We need the plate that closes the rear of a robot's base and carries everything that plugs in there. Measure from its middle.

- Base: a flat face round an opening 146 wide and 118 high, with six M5 threads at (±83; 0, ±58). A foam gasket lies between.
- Two size 16B connectors, upright side by side: cut-out 35 × 86, four M4 on 32 × 103, flange 43 × 113 and 4 thick. Their screws are M4 × 8, from outside.
- One bulkhead air fitting, M12 × 1, with a nut 18 across flats.
- One earth lug inside, M4, on bare metal.
- Inside, a harness bracket, foot 32 wide, held by two M5 at (±9, 23).

Cables get tugged with 300 N, any way, about 120 mm outside the plate. Coolant mist. 300 plates a year.

All the features lie in one plane, so this is a laser-cut blank of S235, 182 × 138, with tapped holes. I make it 4 mm thick so that the sheet itself holds the threads: an M4 gets over five turns and an M5 five, and no loose nuts sit behind the connectors. The M4 × 8 screws pass the 4 mm flange and end flush with the back, clear of the gasket.

A 300 N tug at 120 mm is 36 N m. Across the narrow flange the far screws stand 37.5 mm from the tipping edge: 960 N, or 480 N on each M4.

The connectors stand 43 mm either side of the middle and 6 above it. That leaves 51 mm between the cut-outs for the bracket's screws, with the earth thread above them and the 12.4 mm air hole below. The six fixing holes are 5.5 mm.

The part in OpenSCAD (millimetres):

```openscad
// Connector plate.

$fn = 96;

CLEAR_M5 = 5.5;  // ISO 273 medium
BRACKET_Z = 82;
BRACKET_SCREWS = [for (u = [-9, 9]) [u, 21]];
PLATE_Z = 80;
PLATE_W = 182;
PLATE_H = 138;
PLATE_T = 4;
PLATE_SCREWS = [for (u = [-83, 83], v = [-58, 0, 58]) [u, v]];
HOOD_Y = 43;
HOOD_UP = 6;
AIR_IN = [0, -45];
EARTH_AT = [0, 45];
AIR_HOLE = 12.4;
HOOD_CUTOUT = [35, 86];  // the panel cut-out of size 16B
HOOD_SCREWS = [for (u = [-16, 16], v = [-51.5, 51.5]) [u, v]];

HOOD_PLACES = [[HOOD_Y, HOOD_UP], [-HOOD_Y, HOOD_UP]];  // power, signals
HOOD_HOLES = [for (at = HOOD_PLACES, p = HOOD_SCREWS) at + p];
BRACKET_HOLES = [for (p = BRACKET_SCREWS) p + [0, BRACKET_Z - PLATE_Z]];

module rounded_rectangle(size, r) {
    offset(r = r)
        square([size[0] - 2 * r, size[1] - 2 * r], center = true);
}

module holes(points, d) {
    for (p = points)
        translate(p)
            circle(d = d);
}

module connector_plate_blank() {
    difference() {
        rounded_rectangle([PLATE_W, PLATE_H], 5);
        for (at = HOOD_PLACES)
            translate(at)
                rounded_rectangle(HOOD_CUTOUT, 3);
        holes(PLATE_SCREWS, CLEAR_M5);
        holes([AIR_IN], AIR_HOLE);
    }
}

linear_extrude(height = PLATE_T)
    difference() {
        connector_plate_blank();
        holes(concat(HOOD_HOLES, [EARTH_AT]), 4);
        holes(BRACKET_HOLES, 5);
    }
```
